- Needed: the push button on the back of a prosthetic hand, which passes a fingertip's press to a switch on the board inside.
- Datum: the shell's outer face at the centre of a 7.5 mm hole.
- The switch faces straight up. Its 2 mm key ends 4.3 mm below the datum, takes 3.4 N and travels 0.25 mm.
- The shell slopes about 13 degrees to the switch, and the hole is square to the shell.
- Inside, a 10.6 mm recess has a flat floor 1.6 mm under the outer face. A soft foam washer, 7.5 x 10 x 1 mm, is stuck there and must stay squeezed when the button is pressed.
- The button can't fall out, and is found by touch.
- Wiped with a damp cloth.
- 100 a year.

At 100 a year a mould for so small a cap isn't worth cutting, so it is sintered in PA12. That also makes the awkward part free: the cap stands square to the sloping shell, while its stem points straight down at the switch.

The cap is 7 mm across, which leaves 0.25 mm all round in the hole. Over the 0.25 mm of travel the 13 degree slope shifts it sideways by only 0.06 mm. It stands 1.2 mm proud, with a 0.3 mm chamfer, so a finger finds it.

A 10 mm rim, 0.8 mm thick, sits below the foam washer and keeps the button in. A 1 mm washer, squeezed by 0.35 mm at rest, would lose 0.25 at a full press and keep 0.1, but sintering alone scatters by about 0.2 mm, so the seal could open. The seal's designer is therefore asked for a washer 1.5 mm thick, and the rim is drawn to suit, with its upper face 2.5 mm under the shell's outer face. That squeezes the foam by 0.6 mm at rest and leaves 0.35 at a full press, and the rim still clears the switch's body by 0.3 mm. The two go together: with a 1 mm washer this rim would let the seal open at every press.

The foam pushes the button down onto the key, so it must also be a soft grade, at most 15 kPa at a quarter's squeeze. Over the washer's 34 mm2 that is about 0.5 N at a full press. As the key springs back it squeezes the foam to 40% again, where such foam pushes roughly twice as hard, so the key has to lift about 1 N. Its return force isn't given, and must be checked in the switch's data sheet. The 2.4 mm stem covers the 2 mm key and ends on it.

The model, in CadQuery:

```python
"""Button. A cap with a rim under the shell, and a stem that stands on the switch.
The origin lies on the switch's axis, 20.8 mm straight below the datum on the shell's outer face; z points up, out of the hand."""

import math
import cadquery as cq

WALL = 2.0
SHELL_ROWS = [
    (0, -27, 27, -21.3, 22.4, 2.4, 2.4, 0),
    (-12, -29, 28.5, -21, 22.3, 2.45, 2.6, 0),
    (-25, -33, 31.5, -21, 23.3, 2.5, 2.9, 0),
    (-38, -37, 35, -21, 24.2, 2.55, 3.2, 0),
    (-51, -40, 38.5, -21, 24.6, 2.6, 3.4, 0.01),
    (-66, -42, 41.5, -20.6, 24.1, 2.7, 3.6, 0.03),
    (-80, -43, 43.5, -19.8, 22.1, 2.95, 3.9, 0.06),
    (-90, -43, 44, -18.2, 19.8, 3.3, 4.4, 0.08),
    (-102, -42.5, 44, -16.5, 17.3, 3.5, 4.6, 0.09),
]
BUTTON_AT = (-86.5, -11)
BUTTON_D = 7
BUTTON_PROUD = 1.2
BUTTON_SEAL, SEAL_SEAT, SEAL_SQUEEZE, BUTTON_RIM = (7.5, 10, 1.5), 1.6, 0.6, 0.8  # a foam washer between the button's rim and a flat seat under the shell
LEAD_IN = 0.3
PLATE_Z = 10
PLATE_THICK = 3
BOARD_THICK = 1
BOARD_GAP = 1
BOARD_Z = PLATE_Z + PLATE_THICK + BOARD_GAP
SWITCH_SIZE = (5.2, 5.2, 1.2)
SWITCH_KEY = (2, 0.3)


def sin(degrees):
    return math.sin(math.radians(degrees))


def cos(degrees):
    return math.cos(math.radians(degrees))


def oval(angle, fullness):
    """A point of the unit oval: 2 is a circle, 4 nearly a square."""
    r = (abs(cos(angle)) ** fullness + abs(sin(angle)) ** fullness) ** (-1 / fullness)
    return r * cos(angle), r * sin(angle)


def shell_row(x):
    k = min(max(sum(row[0] > x for row in SHELL_ROWS) - 1, 0), len(SHELL_ROWS) - 2)
    before, a, b, after = (SHELL_ROWS[min(max(i, 0), len(SHELL_ROWS) - 1)] for i in range(k - 1, k + 3))
    h = b[0] - a[0]
    t = (x - a[0]) / h
    return [(1 + 2 * t) * (1 - t) ** 2 * a[i] + t * (1 - t) ** 2 * h * (b[i] - before[i]) / (b[0] - before[0])
            + t * t * (3 - 2 * t) * b[i] + t * t * (t - 1) * h * (after[i] - a[i]) / (after[0] - a[0]) for i in range(1, 8)]


def shell_point(x, angle):
    """A point of the shell; 0 degrees is the ulnar side, 90 the back."""
    y0, y1, z0, z1, back, palm, fall = shell_row(x)
    across, up = oval(angle, back if sin(angle) > 0 else palm)
    y = (y0 + y1) / 2 + across * (y1 - y0) / 2
    return cq.Vector(x, y, (z0 + z1) / 2 + up * (z1 - z0) / 2 - fall * y * (0.7 - 0.4 * up))


def shell_normal(x, angle):
    return (shell_point(x, angle + 1) - shell_point(x, angle - 1)).cross(shell_point(x + 0.5, angle) - shell_point(x - 0.5, angle)).normalized()


def angle_at(x, y):
    """The angle at which the back passes y."""
    low, high = 0.0, 180.0
    for _ in range(16):
        middle = (low + high) / 2
        low, high = (middle, high) if shell_point(x, middle).y > y else (low, middle)
    return low


def on_back(x, y):
    """The plane that touches the back of the hand over x, y."""
    angle = angle_at(x, y)
    normal = shell_normal(x, angle)
    return cq.Plane(shell_point(x, angle), cq.Vector(1, 0, 0) - normal * normal.x, normal)


def peg(d, start, end, place="XY"):
    """A cylinder along the z of a place."""
    return cq.Workplane(place).workplane(offset=start).circle(d / 2).extrude(end - start)


def button_place():
    touch = on_back(*BUTTON_AT)
    return cq.Plane(touch.origin - cq.Vector(BUTTON_AT[0], BUTTON_AT[1], 0), touch.xDir, touch.zDir)


place, rim = button_place(), SEAL_SQUEEZE - SEAL_SEAT - BUTTON_SEAL[2]
button = (
    peg(BUTTON_D, rim, BUTTON_PROUD, place)
    .edges("%CIRCLE").edges(">Z").chamfer(LEAD_IN)
    .union(peg(BUTTON_SEAL[1], rim - BUTTON_RIM, rim, place))
    .union(peg(2.4, BOARD_Z + BOARD_THICK + SWITCH_SIZE[2] + SWITCH_KEY[1], place.origin.z - WALL))
)

result = button
```
